The cylinder of an air gripper needs a lid at its lower end. It must hold 0.6 MPa, stop the piston, and come out by hand tools from below when seals are changed.

Take the upper face of the retaining ring as zero. The lid rests on this ring and sits in a 34 mm bore that ends at a step, 3.8 above. The piston lands on the lid at 3.6, with a boss 15 mm across, once a second. The ring is 1.5 thick, and its eyes leave a clear circle of 24.9 in the middle. The robot flange's spigot may reach up to −1.5.

The seal is a nitrile O-ring, 31.5 x 1.5. Air is filtered and the hall is dry. We make 2,000 a year.

At 0.6 MPa the air presses on 908 mm², so the lid passes 545 N to the ring. A turned disc of aluminium 6061-T6, 3.6 mm thick, carries that easily. It is anodised.

The disc is 33.9 mm across, for an easy fit in the bore. It leaves 0.2 mm under the step, so the ring can always snap in; air then holds the disc down on the ring. The O-ring's groove is 2 mm wide and 31.6 mm across at the bottom, for a squeeze of 20%.

To draw the lid out, I tap an M3 thread from below. In 3.6 mm alone its drill point would break through and leak. A boss 20 mm across and 1.3 mm high, inside the ring's eyes, gives the depth and leaves about 0.9 mm of metal. It ends 0.2 mm short of the spigot.

The part in CadQuery (millimetres):

```python
"""Cap. z = 0 at the face that bears on the retaining ring."""

from math import radians, tan
import cadquery as cq

lead_in = 0.3  # chamfer on bores, pilots and what enters them
drill_point = 140
spigot_d = 34
cap_t, cap_play = 3.6, 0.1
cap_boss_d, cap_boss_h = 20, 1.3  # stands inside the ring, short of the spigot
m3 = 3
m3_core = 2.5
m3_mouth = 3.3
puller_depth, puller_drill_depth = 2.7, 3.5  # a blind M3 thread draws the cap out for a seal change
cap_gland = (31.6, 2)


def blind_hole(d, depth, core_d, core_depth, mouth_d):
    """A tapped or reamed hole from z = 0 downward, with its countersunk mouth, pilot and drill point."""
    point = core_d / 2 / tan(radians(drill_point / 2))
    return (
        cq.Workplane("XZ")
        .polyline([(0, 0), (0, -core_depth - point), (core_d / 2, -core_depth), (core_d / 2, -depth), (d / 2, -depth),
                   (d / 2, (d - mouth_d) / 2), (mouth_d / 2, 0)])
        .close()
        .revolve(360, (0, 0, 0), (0, 1, 0))
    )


puller_thread = blind_hole(m3, puller_depth, m3_core, puller_drill_depth, m3_mouth)
gland = (
    cq.Workplane("XZ")
    .moveTo(cap_gland[0] / 2 + cap_t / 2, cap_t / 2)
    .rect(cap_t, cap_gland[1])
    .revolve(360, (0, 0, 0), (0, 1, 0))
)
cap = (
    cq.Workplane("XY")
    .circle((spigot_d - cap_play) / 2)
    .extrude(cap_t)
    .edges("%CIRCLE")
    .chamfer(lead_in)
    .faces("<Z")
    .workplane()
    .circle(cap_boss_d / 2)
    .extrude(cap_boss_h)
    .faces("<Z")
    .edges()
    .chamfer(lead_in)
    .cut(gland)
    .cut(puller_thread.rotate((0, 0, 0), (1, 0, 0), 180).translate((0, 0, -cap_boss_h)))
)

result = cap
```
